Wet gels are handled in a drawer directly above a cabinet's mains parts. A floor is needed between them that catches spills and can be wiped. Measure x from the centreline and y back from the cabinet's front plate.

- It lies on the plinth: two ledges at x ±168 to ±205, with M4 threads at (±177, 40) and (±177, 250), and the edges of the front and rear walls.
- The dark chamber stands on it, its side flanges over the ledges, and is sealed to it all round. Chamber and contents weigh at most 340 N.
- Two sealed connectors pass through at (−95, 250) and (125, 265): M16 bodies with 20 mm flanges below.
- A 7.1 mm post at (−149, 200) holds the drawer's cord, and an M4 earth stud is needed at (−135, 215).
- Wiping presses with 30 N anywhere.
- Buffer, water, 70% ethanol; 10 to 40 °C.
- The covers leave 210 mm either side.
- Build rate: 1,500 a year.

The floor has to keep buffer off the mains and be an earthed barrier as well, which points to a single steel sheet. It is 410 x 286 mm and 1.21 mm thick, laser cut and powder coated black against buffer and stray light.

It stays flat, without bends or joints, so liquid has no pocket to collect in and the sealant round the chamber's foot has a plain face to grip. The chamber's weight passes through it straight into the ledges. For wiping, even a 100 mm strip taken alone across the 336 mm between ledges is enough: 30 x 336/4 = 2,520 N mm over 100 x 1.21²/6 = 24.4 mm³ gives 103 MPa, below the steel's 140 MPa.

The connector holes are 16.2 mm, so a 20 mm flange still overlaps by 1.9 mm all round for its seal. The four 4.5 mm screw holes have no seal of their own and are the weak point against a deep spill. The long outer edges are broken by 0.3 mm for the assembler's hands.

CAD program (build123d, mm):

```python
"""Deck."""

from build123d import *

CUT = Mode.SUBTRACT
T = 1.21
BREAK = 0.3  # brushed off the edges of panels that a hand meets and that are too large to tumble
SHORT_EDGE = 20  # shorter edges, here the rounded corners, are brushed too but drawn square
PLINTH_W = 205
PLINTH_TOP = 92
FLOOR = PLINTH_TOP + T
DEEP = 285
REAR = DEEP + T


def box(x0, x1, y0, y1, r=0):
    return [(x0, y0, r), (x1, y0, r), (x1, y1, r), (x0, y1, r)]


def outline(points, grow=0):
    """A face through corners (x, y, radius); a point without a radius is the middle of an arc."""
    if sum(p[0] * q[1] - p[1] * q[0] for p, q in zip(points, points[1:] + points[:1])) < 0:
        points = points[:1] + points[:0:-1]
    ring = points + points[:1]
    wire = Wire([Edge.make_line(p[:2], q[:2]) if len(q) == 3 else Edge.make_three_point_arc(p[:2], q, ring[k + 2][:2])
                 for k, (p, q) in enumerate(zip(ring, ring[1:])) if len(p) == 3])
    face = Face(wire.offset_2d(grow, Kind.INTERSECTION) if grow else wire)
    for x, y, r in (p for p in points if len(p) == 3 and p[2]):
        face = face.fillet_2d(r + grow, [face.vertices().sort_by_distance((x, y, 0))[0]])
    return face


def slab(points, z0, z1, plane=Plane.XY, grow=0):
    return Solid.extrude(plane.offset(z0) * outline(points, grow), plane.z_dir * (z1 - z0))


def holes(places, d, long=16):
    return [p * Solid.make_cylinder(d / 2, long, Plane.XY.offset(-long / 2)) for p in places]


def sheet(parts, *cuts):
    """One blank: its panels and flanges, less the openings and holes."""
    with BuildPart() as part:
        add(parts)
        for cut in cuts:
            add(cut, mode=CUT)
    return part.part


def broken(blank, edge, t=T):
    """A blank with its cut edges broken on both sides; an edge of 0 leaves it as it is cut."""
    rim = [e for face in blank.faces() if any(abs(e.length - t) < 0.001 for e in face.edges()) for e in face.edges()]
    return blank.chamfer(edge, None, [e for e in rim if rim.count(e) == 1 and e.length > SHORT_EDGE]) if edge else blank


def clear(*names, d=4.5):
    return holes([p for name in names for p in PLACES[name]], d, 14)


def seats(host):
    """The holes of what is pressed into a piece."""
    return [hole for name, (where, d) in PRESSED_IN.items() if where == host for hole in holes(PLACES[name], d, 8)]


P = PLACES = {name: [Pos()] for name in ("Plinth", "Socket panel", "Deck", "Front plate", "Right wall", "Left wall", "Roof", "Back plate", "Slider guide", "Mast", "Camera arm",
                                         "Camera channel", "Door plate", "Tray", "Drawer plate", "Cover", "Reflector", "UV glass", "Glass frame", "Glass pad", "Glass joint",
                                         "Sill rail", "Jamb plate", "Stay", "Stay bracket", "Front bead", "Rear bead", "Floor bead")}
PRESSED_IN = {  # the piece that each is pressed into, and its hole
    "Foot nut": ("Plinth", 8.7), "Plinth nut": ("Plinth", 5.4), "Earth stud": ("Plinth", 4), "Board standoff": ("Socket panel", 4.2), "Inlet nut": ("Socket panel", 4.2),
    "Shelf nut": ("Socket panel", 5.4), "Shelf mount": ("Socket panel", 5.4), "Panel stud": ("Socket panel", 4), "Clip standoff": ("Deck", 7.1), "Deck stud": ("Deck", 4),
    "Front nut": ("Front plate", 5.4), "Wall nut": ("Wall", 5.4), "Switch standoff": ("Right wall", 4.2), "Wall mount": ("Right wall", 5.4), "Roof nut": ("Roof", 5.4),
    "Back nut": ("Back plate", 5.4), "Back mount": ("Back plate", 5.4), "Mast nut": ("Mast", 5.4), "Knob nut": ("Camera arm", 8.7), "Guide stud": ("Camera arm", 6),
    "Door nut": ("Door plate", 4.2), "Stay stud": ("Stay", 4), "Drawer nut": ("Drawer plate", 4.2),
    "Tray nut": ("Tray", 5.4), "Cut-out nut": ("Tray", 4.2), "Tray mount": ("Tray", 5.4), "Reflector standoff": ("Tray", 7.1), "Tray stud": ("Tray", 4)}
edge = BREAK

result = sheet(broken(slab(box(-PLINTH_W, PLINTH_W, 0, REAR, 2), PLINTH_TOP, FLOOR), edge), clear("Deck screw"), seats("Deck"), clear("Socket nut", d=16.2))
```
